Two upright steel tubes carry the upper body of a reception robot, and this piece joins their lower ends to a 3 mm steel deck. The tubes are 25 mm square with 3 mm corners, stand 110 mm apart and end 1 mm above the deck; centred on the same point, the deck has four M8 nuts on a pattern of 160 mm across and 80 mm front to back. When the robot is pushed to its tipping point the tubes bring 85 N m forward or backward; it works indoors, and 300 are needed a year.

The tubes have to stand square and pass 85 N m into four bolts. I take a 6 mm plate of S235, which welds well to steel tube, 190 x 110 mm with 12 mm corners. The tubes enter two square openings of 25.3 mm, which locate them for welding. Their ends stay 1 mm inside the underside, so they can't hold the plate off the deck.

Tilted about its front edge, the plate has its bolts 15 and 95 mm away. The rear ones take 85,000 x 95 / (2 x (95² + 15²)) = 436 N each. From a tube's face to the bolt is 27.5 mm, which gives 12 N m. Spread over 60 mm of plate that is 33 MPa. In front of the tubes it bends more. The front edge bears the pull of all four bolts, 2 x (436 + 69) = 1,010 N, at 42.5 mm from the tubes' faces. Less the front bolts' 2 x 69 N at 27.5 mm that is 39 N m, or 54 MPa over 60 mm at each tube, far below the 235 MPa at which S235 yields.

Outline, openings and 9 mm bolt holes come from one laser cut, without a tool. The plate is powder coated together with the welded column.

CAD program (FreeCAD, mm):

```python
"""Column foot."""

import FreeCAD as App
import Part
from FreeCAD import Vector

SIDES = (1, -1)  # along x, as the robot sees it
CLEAR = {2: 2.4, 3: 3.4, 4: 4.5, 5: 5.5, 6: 6.6, 8: 9}  # ISO 273 holes for screws
TUBE = 25
TUBE_X = 55
FOOT_SIZE, FOOT_HOLES = (190, 110, 6), (160, 80)


def grid(width, length, x=0, y=0):
    """The corners of a rectangular hole pattern; two holes if one of its sizes is zero."""
    return list(dict.fromkeys((x + i * width / 2, y + j * length / 2) for j in SIDES for i in SIDES))


def pierce(t, *patterns):
    """Through holes in a plate that lies on z = 0, from pairs of points and diameter."""
    return [Part.makeCylinder(d / 2, t, Vector(x, y, 0)) for points, d in patterns for x, y in points]


def rounded_box(width, length, height, corner, x=0, y=0):
    """A box on z = 0, centred on x and y, with rounded upright edges."""
    box = Part.makeBox(width, length, height, Vector(x - width / 2, y - length / 2, 0))
    return box.makeFillet(corner, [e for e in box.Edges if e.BoundBox.ZLength > height / 2])


TUBE_CORNER = 3


def column_plate(size, corner, tube_y, *patterns):
    width, length, t = size
    plate = rounded_box(width, length, t, corner)
    tubes = [rounded_box(TUBE + 0.3, TUBE + 0.3, t, TUBE_CORNER, x, y) for x, y in grid(2 * TUBE_X, 0, 0, tube_y)]
    return plate.cut(tubes + pierce(t, *patterns))


result = column_plate(FOOT_SIZE, 12, 0, (grid(*FOOT_HOLES), CLEAR[8]))
Part.show(result)
```
